Reaches from a frame on the leg's outer side round behind the thigh, and carries the cuff's plate. The same piece should serve both legs.

- Datum: knee axis and the frame's sliding plane; x forward, y inward, z up. The arm is centred on z 115.
- Frame: flat face at y 33, with M4 threads at x ±32.5.
- Cuff plate: flat back at x −73, three M3 screws 10 mm apart. Its middle is set at y 118, 128 or 138 to suit the wearer's knees.
- The padded thigh fills a circle of radius 75 round (5, 118); stay outside it.
- Load: 82 N m at the knee press on the plate with 713 N, fore and aft.
- Worn over clothing, indoors.
- 120 a year.

An L of flat bar does this job, cut by laser and bent once. Its holes are drilled after bending: the nearer screw hole's edge lies only about 2 mm from the start of the bend, which would pull it out of shape, and the M3 tap holes are too small to cut by laser in 8 mm plate. With the plate furthest inward, 713 N acts about 101 mm from the middle of the arm's base: 72 N m.

I take 6061-T6, 8 mm thick and 44 mm wide. At the nearer screw hole 39.5 mm of width is left, so the stress is 6 × 72,000/(39.5 × 8²) = 171 MPa. At 6 mm it would be about 300 MPa, and the arm would yield.

The inner bend radius is 36 mm. That is 4.5 times the thickness, about what hard 8 mm plate needs, and the bend still passes outside the thigh. Behind the leg the moment falls towards the tip, so the arm tapers from 44 to 22 mm.

Five M3 threads, 10 mm apart, give the plate its three places. The shape is symmetrical about its middle height, so turned over it fits the other leg.

The part in build123d (millimetres):

```python
"""Thigh cuff arm. Z is 0 at its middle height, which lies 115 above the knee axis; X and Y are the brief's."""

import math
from build123d import *

CLEAR = {2.5: 2.9, 3: 3.4, 4: 4.5, 5: 5.5, 6: 6.6, 8: 9}
FRAME_H = 30
LID_T = 3
SHANK_WEB = 13
BAR_T = 10
BAR_PLAY = 0.4  # serves only the calf cuff's sizes, which this part doesn't use
BAR_FACE = SHANK_WEB + BAR_T
SHANK_BACK = BAR_FACE + BAR_PLAY
WEB_W = 50
WEB_T = 1.5
CUFF_PLATE_SCREWS = (-10, 0, 10)
CUFF_PLATE_T = 3
CUFF_ARM_HOLES = (*CUFF_PLATE_SCREWS, 20, 30)  # the plates go inward by one or two holes: knees 100, 120 or 140 wide then clear the knee pad
CUFF_ARM_WS = {"thigh": 44, "calf": 36}
CUFF_ARM_TIP = 22
CUFF_ARM_T = 8
CUFF_ARM_BEND = 36
CUFFS = {"upper": (79, 85, (0, FRAME_H + LID_T + WEB_T + 79), 230, FRAME_H + LID_T, 10),
         "thigh": (75, 104, (5, 118), 115, FRAME_H + LID_T, 32.5),
         "calf": (65, 104, (8, 102), -166, SHANK_BACK, 20)}


def polar(r, angle, centre=(0, 0)):
    return centre[0] + r * math.cos(math.radians(angle)), centre[1] + r * math.sin(math.radians(angle))


def belt(circles, closed=False):
    """The run of a taut line round circles (x, y, r): to the left where r is positive, to the right where it is negative; r = 0 is an end."""
    runs = []
    for (x0, y0, r0), (x1, y1, r1) in zip(circles, circles[1:] + circles[:closed]):
        side = math.degrees(math.atan2(y1 - y0, x1 - x0) + math.asin((r0 - r1) / math.hypot(x1 - x0, y1 - y0))) - 90
        runs.append((Vector(polar(r0, side, (x0, y0))), Vector(polar(r1, side, (x1, y1)))))
    run = []
    for k, (start, end) in enumerate(runs):
        run.append(Edge.make_line(start, end))
        if closed or k < len(runs) - 1:
            run.append(Edge.make_tangent_arc(end, end - start, runs[(k + 1) % len(runs)][0]))
    return Wire(run)


def folded(points, radius):
    """The circles of a line through points whose corners are bent to this radius."""
    circles = [(*points[0], 0)]
    for before, corner, after in zip(*[map(Vector, points[k:]) for k in range(3)]):
        a, b = (corner - before).normalized(), (after - corner).normalized()
        centre = corner + (b - a).normalized() * radius / math.cos(math.radians(a.get_angle(b)) / 2)
        circles.append((centre.X, centre.Y, math.copysign(radius, a.cross(b).Z)))
    return circles + [(*points[-1], 0)]


def band(circles, thickness):
    """The section of a strip whose middle runs round these circles."""
    middle, sides = belt(circles), []
    for shift in (thickness / 2, -thickness / 2):
        first, last = (middle @ t + (middle % t).cross(Vector(0, 0, shift)) for t in (0, 1))
        sides.append(belt([(first.X, first.Y, 0), *[(x, y, r + shift) for x, y, r in circles[1:-1]], (last.X, last.Y, 0)]))
    return Face(Wire([*sides[0].edges(), *sides[1].edges(), *(Edge.make_line(sides[0] @ t, sides[1] @ t) for t in (0, 1))]))


def strip(circles, thickness=WEB_T, width=WEB_W):
    with BuildPart() as piece:
        with BuildSketch():
            add(band(circles, thickness))
        extrude(amount=width / 2, both=True)
    return piece.part


def posts(spots, d, z0, z1, plane=Plane.XY, mode=Mode.ADD):
    with Locations(*[plane.location * Pos(x, y, (z0 + z1) / 2) for x, y in spots]):
        Cylinder(d / 2, abs(z1 - z0), mode=mode)


def holes(spots, d, z0, z1, plane=Plane.XY):
    posts(spots, d, z0, z1, plane, Mode.SUBTRACT)


def cuff_arm_run(name):
    radius, _, (x, y), _, face, span = CUFFS[name]
    rear = x - radius - CUFF_PLATE_T - CUFF_ARM_T / 2
    return folded([(span + 8, face + CUFF_ARM_T / 2), (rear, face + CUFF_ARM_T / 2), (rear, y + CUFF_ARM_HOLES[-1] + 6)], CUFF_ARM_BEND + CUFF_ARM_T / 2)


name = "thigh"

_, _, (_, y), _, face, span = CUFFS[name]
run, width = cuff_arm_run(name), CUFF_ARM_WS[name]
(_, bend, _), (rear, tip, _) = run[1:]
with BuildPart() as arm:
    add(strip(run, CUFF_ARM_T, width))
    with BuildSketch(Plane.YZ.offset(rear)):  # it tapers behind the leg
        Polygon((bend, width / 2), (tip, CUFF_ARM_TIP / 2), (tip, width / 2), align=None)
        mirror(about=Plane.XZ)
    extrude(amount=CUFF_ARM_T, both=True, mode=Mode.SUBTRACT)
    holes([(-span, 0), (span, 0)], CLEAR[4], -face, -face - CUFF_ARM_T, Plane.XZ)
    holes([(y + step, 0) for step in CUFF_ARM_HOLES], 3, -100, 0, Plane.YZ)

result = arm.part
```
